This part closes the back of a pedal reflector's lens and fixes it to the plastic pedal body without tools or screws. It mustn't rattle, and a firm pull should free it for replacement. Each pedal has two: 600,000 a year.

Zero is the lens's rim plane, plus outward. The acrylic lens is 47 x 11 mm with a rim 1.2 mm wide, to be joined watertight; its prisms come down to 0.56 mm. The body's seat is 47.3 x 11.3 mm, with its floor at -1.1 mm. Two holes go through the floor, 27 mm apart and 2.4 mm off the long centreline. They are 4.4 mm long and 3.15 mm wide at the wall's inner face, 4.56 mm below the floor, and widen outward by 5 degrees a side. Behind the wall there are 10 mm free.

ABS welds to acrylic and is springy enough for snap pegs, so plate and pegs are one ABS moulding. The plate is 1.1 mm thick and fills the space between the seat's floor and the lens. A 0.3 mm pad centres the lens, and round it lies the land for the weld.

Each peg is split into two prongs that taper from 1.2 to 0.95 mm, with rounded roots. Going in, a prong bends by its 0.38 mm barb over 5.1 mm: 1.5 x 1.08 x 0.38 / 5.1² = about 2.4% strain, once. The barbs' backs slope at 30 degrees and stay sprung by 0.08 mm, which draws the plate home and stops rattle. The slope also lets a pull release it. That hold is to be tested on samples.

The plate is gated at one end and stops 0.5 mm short there, so the gate's stub clears the seat. The offset pegs let it fit only one way round.

CAD program (FreeCAD, mm):

```python
"""Reflector holder."""

from math import radians, tan
import FreeCAD as App
import Part
from FreeCAD import Vector

DRAFT, SLIDE_DRAFT = 1, 0.6
WALL_IN = 39.6
LENS_L = 47
LENS_W = 11
LENS_Y = 45.4
LENS_RIM = 1.2
PLATE_T, PAD_H, FIT = 1.1, 0.3, 0.15
GATE_SETBACK = 0.5  # the plate's gated end stops short under the lens, so the gate's vestige clears the seat
PEG_PITCH, PEG_OFFSET, PEG_L, PEG_W = 27, 2.4, 4.4, 3
PRONG_ROOT, PRONG_T, PRONG_R = 1.2, 0.95, 0.3  # each peg is two tapered prongs with rounded roots
BARB, BARB_RAMP, BARB_LAND, BARB_L = 0.38, 30, 0.2, 1.2
BARB_DRAW = 0.08  # the barbs' sloping backs keep the prongs sprung by this much, and draw the plate home
PEG_NECK = LENS_Y - PLATE_T - WALL_IN - PEG_PITCH / 2 * tan(radians(SLIDE_DRAFT))
BARB_Z = -PLATE_T - PEG_NECK - (BARB - BARB_DRAW) / tan(radians(BARB_RAMP))  # the barbs' crest

x, heel, nose = PEG_L / 2, BARB_Z + BARB / tan(radians(BARB_RAMP)), BARB_Z - BARB_LAND - BARB_L

plate = Part.makeBox(
    LENS_L - GATE_SETBACK, LENS_W, PLATE_T,
    Vector(-LENS_L / 2, -LENS_W / 2, -PLATE_T),
)

pad_x = LENS_L / 2 - LENS_RIM - FIT
pad_y = LENS_W / 2 - LENS_RIM - FIT
inset = PAD_H * tan(radians(DRAFT))
# a wedge narrows along Y, so it is turned to stand on the plate
pad = Part.makeWedge(
    -pad_x, 0, -pad_y, -pad_y + inset, -pad_x + inset,
    pad_x, PAD_H, pad_y, pad_y - inset, pad_x - inset,
).rotated(Vector(0, 0, 0), Vector(1, 0, 0), 90)

peg_y = -PEG_OFFSET - PEG_W / 2
root = Part.makeBox(PEG_L, PEG_W, PLATE_T / 2, Vector(0, peg_y, -PLATE_T))
points = [
    (x - PRONG_ROOT, -PLATE_T), (x - PRONG_T, heel), (x - PRONG_T, nose), (x, nose), (x + BARB, BARB_Z - BARB_LAND),
    (x + BARB, BARB_Z), (x, heel), (x, -PLATE_T),
]
profile = Part.makePolygon([Vector(px, peg_y, pz) for px, pz in points + points[:1]])
prong = Part.Face(profile).extrude(Vector(0, PEG_W, 0)).fuse(root).removeSplitter()
root_edges = [
    e for e in prong.Edges
    if abs(e.tangentAt(e.FirstParameter).y) > 0.99
    and abs(e.CenterOfMass.z + PLATE_T) < 0.01
    and abs(e.CenterOfMass.x - x) < 2 * PRONG_T
]
prong = prong.makeFillet(PRONG_R, root_edges)
peg = prong.fuse(prong.mirror(Vector(0, 0, 0), Vector(1, 0, 0))).removeSplitter()

holder = plate.multiFuse([
    pad,
    peg.translated(Vector(-PEG_PITCH / 2, 0, 0)),
    peg.translated(Vector(PEG_PITCH / 2, 0, 0)),
]).removeSplitter()

result = holder
Part.show(result)
```
